A foot tray rocks between the walls of a calf trough, on one short bolt at each side. This part is the bearing in the tray's wall.

- Datum: the outer face of the tray wall, which is 2 mm thick and has a 10 H7 hole.
- The trough's inner face is 1.9 mm outside the datum. The two painted walls must never rub; paint can take up 0.16 mm of the gap.
- Bolt: stainless steel, 7.93 mm shank. A 12 mm retaining washer sits on its end, 2.9 mm inside the datum.
- Motion: 40° each way at up to 6° a second, for long sessions every day.
- Load: about 250 N across the axis at the drive's limit.
- Used at home, with no oiling.
- Yearly need: 4,000.

Slow rocking under 250 N suits a plain bronze bush on a stainless bolt, but not dry: phosphor bronze holds no lubricant of its own. The bore and the collar's face must be greased at assembly, so that no oiling is left to do at home. The bush is turned from phosphor bronze bar with an 8 mm bore. Collar and spigot together are 3.9 mm long, of which 3.2 mm bear between the bore's chamfers, so the pressure is 250 / (8 × 3.2) = 10 MPa.

The collar keeps the walls apart. It is 1.5 mm thick and leaves 0.4 mm of play in the 1.9 mm gap, more than the paint can take up. Its 16 mm diameter gives a 3 mm shoulder round the hole, which steadies the bush against the thin wall.

The spigot is 10.04 mm in diameter for a light press fit, with a 0.3 mm chamfer to start it. It is 2.4 mm long and stands 0.4 mm proud of the wall's inner face. If the bolt drifts outward, the retaining washer therefore meets bronze and not paint. It has 0.5 mm of play there.

CAD program (FreeCAD, mm):

```python
"""Pivot bush. Its collar spaces the tray from the trough; the tray's outer face is z = 0."""

import FreeCAD as App
import Part
from FreeCAD import Vector

PIVOT_D = 8  # the bore, H7
PIVOT_PLAY = 0.4  # along the axis, between collar and trough; paint can take up 0.16 of it
WASHER_T = 1.6
STAND_T = 2.5
STAND_Y = 85.5
HOUSING_T = 1.5
HOUSING_Y = STAND_Y - STAND_T - WASHER_T
TROUGH_T = 1.5
TROUGH_STANDOFF = 12
TROUGH_Y = HOUSING_Y - HOUSING_T - TROUGH_STANDOFF + TROUGH_T
TRAY_T = 2
TRAY_Y = 66
BUSH_SEAT, BUSH_PRESS, BUSH_COLLAR, BUSH_SPIGOT, BUSH_LEAD = 10, 0.04, 16, TRAY_T + 0.4, 0.3
BUSH_COLLAR_H = TROUGH_Y - TROUGH_T - TRAY_Y - PIVOT_PLAY
CHAMFER = 0.4

bottom = Vector(0, 0, -BUSH_SPIGOT)
bush = Part.makeCylinder(BUSH_COLLAR / 2, BUSH_COLLAR_H)
bush = bush.fuse(Part.makeCylinder((BUSH_SEAT + BUSH_PRESS) / 2, BUSH_SPIGOT, bottom))
bush = bush.cut(Part.makeCylinder(PIVOT_D / 2, BUSH_SPIGOT + BUSH_COLLAR_H + 2, bottom - Vector(0, 0, 1)))
bush = bush.removeSplitter().Solids[0]
bush = bush.makeChamfer(BUSH_LEAD, [e for e in bush.Edges if abs(e.CenterOfMass.z + BUSH_SPIGOT) < 1e-4])
bush = bush.makeChamfer(CHAMFER, [e for e in bush.Edges if abs(e.CenterOfMass.z - BUSH_COLLAR_H) < 1e-4])

result = bush
Part.show(result)
```
